One upright holds a running figure of about 0.1 kg above its box, and should hardly be seen. Datum: the top of the box's lid.

- Lower socket: 2.1 mm bore, from 7.5 mm below datum. A block with the same bore steadies the rod up to 7 mm above datum.
- Upper socket, in the figure: 2.1 mm bore, from 101 to 111 mm above datum.
- An M3 set screw presses from the front at each end, 5.5 mm below and 109 mm above datum. Together they must make the figure face straight ahead.
- Worst load: 3.5 N sideways, 145 mm above datum, with no lasting bend.
- The figure moves its limbs 100 times a minute.
- Dry rooms; one a year.

The sockets fix the diameter at 2 mm, so the material has to carry the load. The rod bends most at the block's top, 138 mm below the push: 3.5 x 138 = 483 N mm. A 2 mm round has a section modulus of 0.785 mm³, which gives 615 MPa. Mild steel would stay bent. Music wire stays well within its elastic range, and is sold straight and to size.

The rod is cut with an abrasive disc, since music wire blunts a saw, to 118.5 mm, which fills both sockets from floor to floor. A flat, 4 mm long and 0.4 mm deep, is ground at each end where the set screws press. Both are ground in one holding, so they face the same way and square the figure to its box. They lie wholly inside the sockets, so the free length keeps its full section. Blackening makes the rod less visible and gives it some protection against rust.

The model, in CadQuery:

```python
"""Support rod. Its lower end is at z = 0, 7.5 mm below the datum, and y points to the front. BOX_TOP and PELVIS_Z are heights above the table."""

import cadquery as cq

BOX_TOP = 100  # height
LID_PROUD = 1
ROD_D = 2
LID_SEAT, PELVIS_SEAT = 7.5, 10  # of the rod
ROD_FLAT_Y, ROD_FLAT_L = 0.6, 4  # a flat at each end: the clamp screws on them square the figure to its box
PELVIS_Z = 202
LID_TOP = BOX_TOP + LID_PROUD
ROD_FOOT = LID_TOP - LID_SEAT
ROD_L = PELVIS_Z + PELVIS_SEAT - ROD_FOOT
ROD_CLAMP_Z = (ROD_FOOT + ROD_FLAT_L / 2, ROD_FOOT + ROD_L - ROD_FLAT_L / 2)

flats = (
    cq.Workplane("XY")
    .pushPoints([(0, ROD_FLAT_Y, z - ROD_FOOT) for z in ROD_CLAMP_Z])
    .box(ROD_D, ROD_D, ROD_FLAT_L, centered=(True, False, True))
)
rod = cq.Workplane("XY").circle(ROD_D / 2).extrude(ROD_L).cut(flats)

result = rod
```
